This housing swings ±125° at a robot's wrist and carries the tool's drive. Origin: bend axis (Y, to the left) crossing tool axis (X).

- Bend reducer: body 186, reaching left to y −81, flange 218 by 20 thick, seated at y −130 from the right; twelve M8 on 202. Its end cap: eight M5 on 235, at y −168.
- Tool reducer: body 158, seated at x 185 and reaching in to x 168, its shaft with a bevel gear to x 131.5; twelve M8 on 174.
- Gear case on the left: face y 68, four M8 at x 117 and 135, z ±42. Its 55 mm sleeve at x 118, with a 60 mm collar down to y 65.5, reaches in to y 45, the shaft with its bevel gear to y 14. The sleeve may fix only the case's angle.
- To clear: the fixed barrel, radius 79 (88 to the right of y −54), and its neck, 116 high, running back along X at zero bend.
- 225 kg at x 250; peak bend torque 3,300 N m.
- Tool cable's clip: one M6 at the back of the right cheek, x −129, y −135. Setting gauge: 6 mm holes underneath, at x 0, y −115 for the bend and at x 170, y 0 for the tool flange.
- The gears run in grease. 1,000 a year.

Two reducer seats at right angles, a grease room between them and a curved gap for the barrel call for a casting. I choose ductile iron, sand cast with cores for the cheek, the gear room and the barrel's gap, and mill it from three sides; a few holes are drilled from behind, from below and through the upper slope. The gap needs its core because beside the right cheek it is hollowed to 97 mm from the bend axis, round the reducer's body. That is 3 mm deeper at mid-height than 25 mm above and below, and would not draw from the mould.

The right cheek has a radius of 125 mm. That leaves 32 mm of iron round the reducer's body and 14.5 round the room for its flange.

The bridge to the tool side starts 83 mm from the bend axis, 4 clear of the barrel. From there two slopes run at 55° to the tool axis, parallel to the neck at full bend, and pass it with 4 mm.

The sleeve's 55 mm bore is drawn out by 0.1 each way along X. It holds the gear case's angle without fighting over its position.

Three holes through the bend reducer's seat, closed with plugs, let pins push the reducer out. A grease inlet enters through the upper slope.

The model, in CadQuery:

```python
"""Wrist fork."""

import math
import cadquery as cq

FLANGE_X = 250
STOCK = 4  # on cast faces that are machined
DRAFT = 1.5
LEAD = 1  # lead-in chamfer of seats
PITCH = {3: 0.5, 4: 0.7, 5: 0.8, 6: 1, 8: 1.25, 10: 1.5, 12: 1.75, 16: 2, 18: 1, 20: 2.5}
TAP_DRILL = {3: 2.5, 4: 3.3, 5: 4.2, 6: 5, 8: 6.8, 10: 8.5, 12: 10.2, 16: 14, 18: 17, 20: 17.5}
TAPER_PLUG = {10: (1, 8), 20: (1.5, 10)}  # DIN 906: pitch and length; the grease ports are tapped for these
ZERO_HOLE, ZERO_DEEP = 6, 10  # for the two pins of the setting gauge
BEND_GEAR = {"body": 186, "flange": 218, "flange_at": 55, "case_circle": 202, "case_count": 12}
FLANGE_GEAR = {"body": 158, "flange_at": 31, "flange_thick": 18, "case_circle": 174, "case_count": 12}
TRAIN_MODULE = 2
TRAIN_TEETH = 27
IDLER_TEETH = 32
IDLER_X = TRAIN_MODULE * (TRAIN_TEETH + IDLER_TEETH) // 2
TRAIN_X = 2 * IDLER_X
CARTRIDGE_BORE = 55
CHEEK_SEAL_BORE = 60
BARREL_LEFT = 64
BEND_FACE = -75
FORK_R = 125
FORK_IN = -100
FORK_OUT = -168
FORK_LEFT = 68
CAP_SCREWS = 235
FORK_ROWS = [(12, -166, 40, -122, 122, 12), (60, -166, 70, -120, 120, 10), (100, -165, 95, -116, 116, 6.5), (130, -158, 100, -111, 111, 4.2), (152, -138, 102, -106, 106, 2.9), (172, -100, 100, -100, 100, 2)]
RIDGE = [(188, -160), (83, -10), (83, 10), (188, 160)]  # the slopes that clear the neck at full bend
HAND_R, HAND_X = 108, 164
TOOL_FLANGE_THICK = 16
HAND_FACE = FLANGE_X - TOOL_FLANGE_THICK - FLANGE_GEAR["flange_at"] - FLANGE_GEAR["flange_thick"]
CASE_TO = 160
CASE_SCREWS = [(x, side * z) for x, z in ((117, 42), (135, 42)) for side in (-1, 1)]
COLLAR_ROOM_D = CHEEK_SEAL_BORE + 1  # round the collar of the gear case's sleeve, here called the cartridge; the land outside it takes the liquid gasket
CHEEK_PLAY = 0.1
WAYS = {"+X": (1, 0, 0), "-X": (-1, 0, 0), "+Y": (0, 1, 0), "-Y": (0, -1, 0), "+Z": (0, 0, 1), "-Z": (0, 0, -1)}
CENTRE = [(0, 0)]


def facing(way, x=0, y=0, z=0):
    """The work plane through a point that looks that way."""
    return cq.Plane((x, y, z), (0, 1, 0) if "X" in way else (1, 0, 0), WAYS[way])


def polar(r, degrees):
    return (r * math.cos(math.radians(degrees)), r * math.sin(math.radians(degrees)))


def circle_of(d, count):
    return [polar(d / 2, 180 / count + 360 * k / count) for k in range(count)]


def outline(corners):
    """A polygon; a third number rounds that corner."""
    points = [c[:2] for c in corners]
    sketch = cq.Sketch().polygon([*points, points[0]])
    for x, y, radius in (c for c in corners if len(c) > 2):
        sketch = sketch.vertices(cq.selectors.NearestToPointSelector((x, y, 0))).fillet(radius).reset()
    return sketch


def turned(profile, at):
    """A profile of (radius, z) revolved about the plane's normal."""
    section = cq.Plane(at.origin, at.xDir, at.yDir * -1)
    return cq.Workplane(section).placeSketch(outline(profile)).revolve(360, (0, 0, 0), (0, 1, 0))


def disc(d, high, at):
    return cq.Workplane(at).circle(d / 2).extrude(high)


def cross_section(x, y0, y1, z0, z1, fullness):
    """A superellipse across X whose halves lean in from the parting by twice the draft."""
    y, half, edges = (y0 + y1) / 2, (y1 - y0) / 2, []
    for high in (z1, z0):
        lean = math.tan(math.radians(2 * DRAFT)) * abs(high)
        fine = []
        for k in range(401):
            t = k * math.pi / 400
            r = abs(math.sin(t)) ** (2 / fullness) if 0 < k < 400 else 0
            across = math.copysign(abs(math.cos(t)) ** (2 / fullness), math.cos(t))
            fine.append(cq.Vector(x, y + (half - lean * r) * across, high * r))
        run = [0]
        for a, b in zip(fine, fine[1:]):
            run.append(run[-1] + (b - a).Length)
        points = [fine[0]]
        for k in range(1, 12):
            s = run[-1] * k / 12
            i = max(j for j, length in enumerate(run) if length <= s)
            points.append(fine[i] + (fine[i + 1] - fine[i]) * ((s - run[i]) / (run[i + 1] - run[i])))
        points.append(fine[-1])
        ways = [cq.Vector(0, -lean, way * high).normalized() * (run[-1] / 12) for way in (1, -1)]
        edges.append(cq.Edge.makeSpline(points, tangents=ways, parameters=list(range(13)), scale=False))
    return cq.Wire.assembleEdges(edges)


def evenly(rows, count):
    """Sections at even steps, on curves that pass through the given ones without overshooting."""
    steps = [math.hypot(b[0] - a[0], max(abs(v - u) for u, v in zip(a[1:5], b[1:5]))) for a, b in zip(rows, rows[1:])]
    rates = [[(v - u) / h for u, v in zip(a, b)] for a, b, h in zip(rows, rows[1:], steps)]
    slopes = [rates[0], *([2 * p * q / (p + q) if p * q > 0 else 0 for p, q in zip(a, b)] for a, b in zip(rates, rates[1:])), rates[-1]]
    for i in range(count):
        s, k = i * sum(steps) / (count - 1), 0
        while k < len(steps) - 1 and s > steps[k]:
            s, k = s - steps[k], k + 1
        t, h = s / steps[k], steps[k]
        yield [(1 + 2 * t) * (1 - t) ** 2 * a + t * (1 - t) ** 2 * h * p + t * t * (3 - 2 * t) * b + t * t * (t - 1) * h * q for a, b, p, q in zip(rows[k], rows[k + 1], slopes[k], slopes[k + 1])]


def sculpted(rows):
    sections = [cross_section(*row) for row in evenly(rows, 2 * len(rows))]
    return cq.Workplane(obj=cq.Solid.makeLoft(sections))


def seat(at, d, high):
    """The room of a fitted seat, with its lead-in chamfer."""
    r = d / 2
    return turned([(0, 0), (r, 0), (r, high - LEAD), (r + 1.5 * LEAD, high + LEAD / 2), (0, high + LEAD / 2)], at)


def holes(at, spots, d, deep, thread=0, thread_deep=0):
    """Drilled holes with the drill's point, opened to the thread's size as deep as they are tapped."""
    r, mouth = d / 2, (thread or d) / 2
    step = [(r, -thread_deep), (mouth, -thread_deep)] if thread else []
    drill = turned([(0, -deep - 0.6 * r), (r, -deep), *step, (mouth, 1), (0, 1)], cq.Plane.XY()).val()
    return cq.Workplane(at).pushPoints(spots).eachpoint(lambda loc: drill.moved(loc), True)


def tapped(at, spots, size, thread_deep):
    return holes(at, spots, TAP_DRILL[size], thread_deep + math.ceil(3 * PITCH[size]), size, thread_deep)


def for_taper_plug(at, spots, size, thread_deep, deep=None):
    """Holes with the fine thread in which a taper plug or a grease nipple draws tight."""
    pitch, _ = TAPER_PLUG[size]
    return holes(at, spots, size - pitch, deep or thread_deep + math.ceil(3 * PITCH[size]), size, thread_deep)


BEND_SEAT_Y = BEND_FACE - BEND_GEAR["flange_at"]
BEND_SEAT = facing("-Y", y=BEND_SEAT_Y)
FORK_CLIP = facing("-X", -FORK_R - 4, -135, 0)
RIDGE_LEAN = math.atan2(RIDGE[3][0] - RIDGE[2][0], RIDGE[3][1] - RIDGE[2][1])
FLANGE_INLET = cq.Plane(
    (RIDGE[2][0] + 50 * math.sin(RIDGE_LEAN), 0, RIDGE[2][1] + 50 * math.cos(RIDGE_LEAN)),
    (0, 1, 0),
    (-math.cos(RIDGE_LEAN), 0, math.sin(RIDGE_LEAN)),
)  # in the upper slope
KNOCK_OUT_SPOTS = [polar(BEND_GEAR["case_circle"] / 2 + 1, a) for a in (120, 180, 240)]


def fork_form():
    ridge = cq.Workplane(facing("+Y", y=FORK_IN - 2)).polyline([(0, -160), *RIDGE, (0, 160)]).close().extrude(300)
    hand = turned([(0, HAND_X), (HAND_R, HAND_X, 4), (HAND_R, 176, 4), (97, 179), (96, HAND_FACE + STOCK), (0, HAND_FACE + STOCK)], facing("+X"))
    case_side = cq.Workplane().box(CASE_TO + 2, 150 - FORK_LEFT - STOCK, 300, centered=(False, False, True)).translate((0, FORK_LEFT + STOCK, 0))
    cheek = turned([(0, FORK_OUT - STOCK), (FORK_R, FORK_OUT - STOCK), (FORK_R, FORK_IN, 6), (0, FORK_IN)], facing("+Y"))
    neck_room = turned([(0, FORK_IN), (97, FORK_IN), (97, -52), (81, -38), (0, -38)], facing("+Y"))
    clip_boss = turned([(0, -12), (14, -12), (10, 0), (0, 0)], FORK_CLIP)
    return sculpted(FORK_ROWS).cut(ridge).union(hand).cut(case_side).union(cheek).cut(neck_room).union(clip_boss)


def fork_cores():
    seat_y, hand = BEND_SEAT_Y - STOCK, FLANGE_GEAR["body"] / 2 - STOCK
    cheek = turned([(0, FORK_OUT - 30), (107, FORK_OUT - 30), (107, seat_y, 3), (89, seat_y), (89, FORK_IN + 10), (0, FORK_IN + 10)], facing("+Y"))
    gear_room = turned([(0, TRAIN_X - 25), (31, TRAIN_X - 25, 30), (31, HAND_FACE - 24), (34, HAND_FACE - 22), (34, HAND_FACE - 14), (hand, HAND_FACE - 14, 3), (hand, HAND_FACE + 30), (0, HAND_FACE + 30)], facing("+X"))
    return [cheek, gear_room.union(disc(47, FORK_LEFT + 30, facing("+Y", TRAIN_X)))]


def make_wrist_fork():
    fork = fork_form()
    for core in fork_cores():
        fork = fork.cut(core)

    # bend reducer and its cap
    fork = (
        fork.cut(disc(2 * FORK_R + 10, 2 * STOCK, facing("-Y", y=FORK_OUT)))
        .cut(seat(BEND_SEAT, BEND_GEAR["flange"] + 3, BEND_SEAT_Y - FORK_OUT))
        .cut(seat(facing("-Y", y=FORK_IN + 1), BEND_GEAR["body"], FORK_IN + 1 - BEND_SEAT_Y))
        .cut(tapped(BEND_SEAT, circle_of(BEND_GEAR["case_circle"], BEND_GEAR["case_count"]), 8, 18))
        .cut(holes(BEND_SEAT, KNOCK_OUT_SPOTS, 8, 34))
        .cut(for_taper_plug(facing("+Y", y=FORK_IN), KNOCK_OUT_SPOTS, 10, 13))
        .cut(tapped(facing("-Y", y=FORK_OUT), circle_of(CAP_SCREWS, 8), 5, 10))
    )

    # gear case and cartridge
    case_face = cq.Workplane(facing("+Y", CASE_TO - 44, FORK_LEFT)).rect(90, 2 * HAND_R + 10).extrude(2 * STOCK)
    fork = fork.cut(case_face).cut(disc(COLLAR_ROOM_D, 2 * STOCK, facing("+Y", TRAIN_X, BARREL_LEFT)))
    for side in (-1, 1):
        fork = fork.cut(seat(facing("+Y", TRAIN_X + side * CHEEK_PLAY, 12), CARTRIDGE_BORE, BARREL_LEFT - 12))
    fork = fork.cut(tapped(facing("+Y", y=FORK_LEFT), CASE_SCREWS, 8, 15))

    # flange reducer
    fork = (
        fork.cut(disc(2 * HAND_R + 10, 2 * STOCK, facing("+X", HAND_FACE)))
        .cut(seat(facing("+X", HAND_FACE - 18), FLANGE_GEAR["body"], 18))
        .cut(tapped(facing("+X", HAND_FACE), circle_of(FLANGE_GEAR["case_circle"], FLANGE_GEAR["case_count"]), 8, 14))
        .cut(for_taper_plug(FLANGE_INLET, CENTRE, 10, 13, 46))
    )

    # zero holes of the bend and the flange, and the cable clip screw
    return (
        fork.cut(holes(facing("-Z", 0, -115, -FORK_R), CENTRE, ZERO_HOLE, ZERO_DEEP))
        .cut(holes(facing("-Z", HAND_X + 6, 0, -HAND_R), CENTRE, ZERO_HOLE, ZERO_DEEP))
        .cut(tapped(FORK_CLIP, CENTRE, 6, 11))
    )


result = make_wrist_fork()
```
